A robot's steering tiller pivots low down and swings 65° forward from upright. The tail is the short lever below the pivot by which a gas spring raises it. Positions are from the pivot axis, tiller upright.

- Joins a flat 32 mm steel disc, 31.8 mm below.
- Gas spring: 550 N, 165 to 245 mm between eyes, held by a shoulder screw with M6 thread. Its far eye is fixed 224 mm behind and 49 mm below.
- Fully forward, the tiller's weight needs more than 14 N m to lift.
- There the tail lands on a fixed 16 mm round bar, 46.9 mm behind and 1.3 mm above, with up to 9.4 kN.
- In that position an 8 mm locking pin, 38.1 mm behind and 17.7 mm below, must pass through it.
- Reach: 22 mm ahead and 75 mm below at most.
- 300 a year.

The spring's eye decides the shape. Set 57 mm straight below the pivot, it would keep only a 16 mm lever with the tiller fully forward: 9 N m, and the tiller would stay down. Cranked 10° forward, the lever is 28 mm and gives 16 N m. The eye then reaches 20 mm ahead, inside the limit.

It is a laser-cut profile in 9.5 mm S235, thick enough for the M6 thread. The straight rear edge, 13 mm behind the pivot's centre line, is the face that meets the stop bar. It is hit 10 mm below the weld, so 9.4 kN bends the 26 mm wide root to about 90 MPa. A 9 mm hole takes the locking pin.

CAD program (build123d, mm):

```python
"""Tiller tail, lying flat: the pivot axis is z, x runs to the rear and y up."""

import math
from build123d import *

UP = (0, 0, 1)
T5 = 4.76
T10 = 9.53
CLEAR = {3: 3.4, 4: 4.5, 5: 5.5, 6: 6.6, 8: 9, 10: 11, 12: 13}
TILLER_Z = 105
TILLER_FOOT = 78
TILLER_TAIL = 57
TAIL_CRANK = 10
TAIL_CATCH = 42
TAIL_EYE = 10


def at(x, y, z, up=UP, along=None):
    return Location(Plane((x, y, z), x_dir=along, z_dir=up))


def polar(r, degrees, origin=(0, 0)):
    return origin[0] + r * math.cos(math.radians(degrees)), origin[1] + r * math.sin(math.radians(degrees))


def holes(d, points, way=UP, length=60):
    with Locations(*[at(*(*p, 0)[:3], way) for p in points]):
        Cylinder(d / 2, length, mode=Mode.SUBTRACT)


TAIL_PIN = polar(TILLER_TAIL, -90 - TAIL_CRANK)

with BuildPart() as tail:
    top, knee = TILLER_FOOT - T5 - TILLER_Z, -TAIL_CATCH - 8
    with BuildSketch():
        Polygon((13, top), (-13, top), polar(TAIL_EYE - 0.5, 160, TAIL_PIN), polar(TAIL_EYE - 0.5, -55, TAIL_PIN), (13, knee), align=None)
        with Locations(TAIL_PIN):
            Circle(TAIL_EYE)
    extrude(amount=T10)
    holes(6, [TAIL_PIN])
    holes(CLEAR[8], [(0, -TAIL_CATCH)])

result = tail.part
```
